- Closes the window in front of a green signal lamp on a drone's motor pod, and lets the light out.
- Window: 28 × 7 mm with 1 mm corners, through a wall 1.5 mm thick. Datum: the wall's inner face, at the window's middle.
- Behind the wall is a hollow 31.4 × 9.6 mm; the lens goes in from there.
- The lamp shines from inside, and carries no colour filter.
- Rain, sun, grit and the odd knock while the pods are handled.
- 4,000 needed a year.

Clear polycarbonate takes the knocks that would crack acrylic, and at this size a small mould makes the step and the draft in one shot.

The lens is a plug with a flange. The plug measures 27.8 × 6.8 mm, which leaves 0.1 mm a side in the window. It is 2.2 mm high, so it stands 0.7 mm proud of the wall and no water pools in the opening. Its sides draw at 3°.

The flange, 30.6 × 9 mm and 1.1 mm thick, bears on the inner face, 1.3 mm wide at the ends and 1 mm along the sides. That is where the adhesive goes. It clears the hollow by 0.3 to 0.4 mm. The gate sits on the flange's edge, out of the light.

CAD program (CadQuery, mm):

```python
"""Lamp lens."""

from math import radians, tan
import cadquery as cq

LAMP_W, LAMP_H = 28, 7


def slope(length, angle):
    return length * tan(radians(angle))


def oblong(w, h, r):
    return cq.Sketch().rect(w, h).vertices().fillet(r)


inset = slope(2.2, 3)
base = oblong(LAMP_W - 0.2, LAMP_H - 0.2, 1)
top = oblong(LAMP_W - 0.2 - 2 * inset, LAMP_H - 0.2 - 2 * inset, 1 - inset)

window = (
    cq.Workplane("XY")
    .placeSketch(base, top.moved(cq.Location(cq.Vector(0, 0, 2.2))))
    .loft(ruled=True)
)

lens = (
    cq.Workplane("XY")
    .placeSketch(oblong(LAMP_W + 2.6, LAMP_H + 2, 1.2))
    .extrude(-1.1)
    .union(window)
)

result = lens
```
